Needed: the rod that joins a robot's crank to the tail of its upper arm, 400 a year. Its two pins are parallel and 1,220 mm apart. Take y along the pins.

Both pins have their flange's face at y = 14 mm; leave about 5 mm to it. Each carries a pair of taper roller bearings, 40 × 68 mm and 64 mm over the cones, behind a seal of 48 × 62 × 8 mm, and ends in a locknut 9 mm thick. A screwed cap closes the far side, on four M4 at 90 mm circle.

The load is 21 kN along the line between the pins, mostly pull; the drive's peak can make it 61 kN for a moment. With the arm stretched, a hub stands 570 mm from the lower pin, its centre 153 mm to the front of that line; its radius is 184 mm up to y = 22 mm and 148 mm beyond. Nothing limits you behind. Damp hall; the bearings are greased for life.

A straight link with 57 mm to its front edge would come within 96 mm of the hub's centre, well inside its 184 mm radius. So the link bows to the rear: its front edge runs 72 mm behind the pins' line, 225 mm from the hub's centre, which leaves at least 41 mm.

The bow turns the pull into bending. The middle is 140 mm deep and 58 mm wide, with 18 mm pockets in both faces that leave a 22 mm web. The load acts 142 mm off its centre: 21,000 × 142 / 132,000 + 21,000 / 4,160 = 28 MPa, and 80 MPa at the 61 kN peak. Ductile iron carries that with ample margin for fatigue.

Sand casting gives the bow and the pockets at no extra work. The mould parts at mid-thickness. Each eye has 60 mm radius and is 86 mm long, enough for seal, bearings and nut. Both are bored from the same side in one set-up, so their axes stay parallel and the centre distance is the machine's.

The part in CadQuery (millimetres):

```python
"""Curved link."""

import math
import cadquery as cq


class Eye(tuple):
    """A boss (x, y, radius) that an outline runs round. Plain corners of an outline are (x, y, corner radius)."""


LOWER_ARM = 1220
DRAFT = 1.2
BLEND = 6
LEAD_IN = 0.8
BEARING_FIT = 0.03

# The link's overhung pivot: a matched pair of taper rollers between a seal and a locknut.
# The width is over the cones; each cup stands back from it.
OUTER, WIDTH, STAND_BACK = 68, 64, 4.5  # 32008, KM8
SEAL_D, SEAL_W = 62, 8
NUT_W = 9
CAP_CIRCLE = 90

PIVOT_GAP = 5
PIVOT_LIP = 3
CUP_LEDGE = 1.5  # what bears on a cup's narrow face, clear of the cage
LINK_EYE = PIVOT_LIP + SEAL_W + WIDTH + NUT_W + 2
LINK_FACE = 14  # the flanges of the link's pins on crank and tail
LINK_Y, LINK_EYE_R, LINK_RECESS = (21, 79), 60, 18
LINK_SIDE = [Eye((0, 0, 57)), (225, 72, 200), (LOWER_ARM - 225, 72, 200), Eye((LOWER_ARM, 0, 57)), (LOWER_ARM - 235, 212, 260), (235, 212, 260)]
LINK_PANEL = [(132, 30, 12), (222, 87, 215), (588, 87, 16), (588, 197, 16), (239, 197, 245), (92, 108, 12)]
LINK_EYE_Y, LINK_PARTING = (LINK_FACE + PIVOT_GAP, LINK_FACE + PIVOT_GAP + LINK_EYE), sum(LINK_Y) / 2


def bends(corners, inset=0):
    """An outline, counter-clockwise, as its bends: (start, middle, end)."""
    count = len(corners)
    centres = [cq.Vector(c[0], c[1]) for c in corners]
    radii = [c[2] if isinstance(c, Eye) else 0 for c in corners]
    headings = []
    for k in range(count):
        run = centres[(k + 1) % count] - centres[k]
        headings.append(math.atan2(run.y, run.x) - math.asin((radii[(k + 1) % count] - radii[k]) / run.Length))
    result = []
    for k, corner in enumerate(corners):
        turn = (headings[k] - headings[k - 1]) % math.tau
        centre, radius = centres[k], corner[2]
        if not isinstance(corner, Eye):
            turn -= math.tau * (turn > math.pi)
            radius = radius if turn > 0 else -radius
        outward = [cq.Vector(math.sin(a), -math.cos(a)) for a in (headings[k - 1] + turn * f for f in (0, 0.5, 1))]
        if not isinstance(corner, Eye):
            centre = centre - outward[1] * (radius / math.cos(turn / 2))
        result.append([(centre + way * (radius - inset)).toTuple()[:2] for way in outward])
    return result


def outline(corners, y, inset=0):
    """The closed line of straights and arcs through corners and round eyes."""
    arcs = bends(corners, inset)
    path = cq.Workplane("XZ", origin=(0, y, 0)).moveTo(*arcs[0][0])
    for k, (start, middle, end) in enumerate(arcs):
        if k:
            path = path.lineTo(*start)
        path = path.threePointArc(middle, end)
    return path.close().val()


def drafted(corners, heights, widest, draft=DRAFT):
    """A solid through those heights with that outline, with draft from its widest plane."""
    slope = math.tan(math.radians(draft))
    wires = [outline(corners, y, abs(y - widest) * slope) for y in heights]
    return cq.Workplane(obj=cq.Solid.makeLoft(wires, True))


# The arm, with a cast pocket in each face of each half
arm = drafted(LINK_SIDE, (LINK_Y[0], LINK_PARTING, LINK_Y[1]), LINK_PARTING).faces("<Y or >Y").edges().fillet(6)
panels = (
    drafted(LINK_PANEL, (LINK_Y[0] - 1, LINK_Y[0] + LINK_RECESS), LINK_Y[0] - 1, 2 * DRAFT)
    .faces(">Y").edges().fillet(6)
    .mirror("XZ", (0, LINK_PARTING, 0), union=True)
    .mirror("YZ", (LOWER_ARM / 2, 0, 0), union=True)
)
arm = arm.cut(panels)

# The eyes, blended into the arm
slope = math.tan(math.radians(DRAFT))
bottom, top = LINK_EYE_Y
eye = (
    cq.Workplane("XY")
    .polyline([
        (0, bottom),
        (LINK_EYE_R - (LINK_PARTING - bottom) * slope, bottom),
        (LINK_EYE_R, LINK_PARTING),
        (LINK_EYE_R - (top - LINK_PARTING) * slope, top),
        (0, top),
    ])
    .close()
    .revolve(360, (0, 0), (0, 1))
    .faces("<Y").edges().fillet(3)
)
eyes = eye.union(eye.translate((LOWER_ARM, 0, 0)))


def is_joint(edge):
    """Whether an edge lies where the eyes meet the arm."""
    middle = cq.Vertex.makeVertex(*edge.positionAt(0.5).toTuple())
    return all(middle.distance(part.val()) < 1e-3 for part in (arm, eyes))


link = arm.union(eyes).edges().filter(is_joint).fillet(BLEND)

# The stepped bore of an eye for cups, cage and seal, and the lip behind them
cup_r = (OUTER - BEARING_FIT) / 2
cage_r = OUTER / 2 - CUP_LEDGE
seal_r = SEAL_D / 2
lip_r = (SEAL_D - 3) / 2
lip_y = bottom + PIVOT_LIP
seal_y = lip_y + SEAL_W + 1
cups_y = seal_y + STAND_BACK
bearing_seat = (
    cq.Workplane("XY")
    .polyline([
        (0, bottom - 0.5), (lip_r, bottom - 0.5), (lip_r, lip_y),
        (seal_r, lip_y), (seal_r, seal_y),
        (cage_r, seal_y), (cage_r, cups_y),
        (cup_r, cups_y), (cup_r, top - LEAD_IN), (cup_r + LEAD_IN, top), (0, top),
    ])
    .close()
    .revolve(360, (0, 0), (0, 1))
)

# M4 tapped hole for a cap screw
size, pitch, thread = 4, 0.7, 10
pilot = 3.3 / 2
depth = thread + 3 * pitch
tapped = (
    cq.Workplane("XZ")
    .polyline([
        (0, -depth - pilot / math.tan(math.radians(140 / 2))), (pilot, -depth), (pilot, -thread),
        (size / 2, -thread), (size / 2, 0), (0, 0),
    ])
    .close()
    .revolve(360, (0, 0), (0, 1))
    .val()
)

for x in (0, LOWER_ARM):
    cap_screws = (
        cq.Workplane("ZX", origin=(x, top, 0))
        .polarArray(CAP_CIRCLE / 2, 45, 360, 4)
        .eachpoint(lambda loc: tapped.moved(loc), True)
    )
    link = link.cut(bearing_seat.translate((x, 0, 0))).cut(cap_screws)

result = link
```
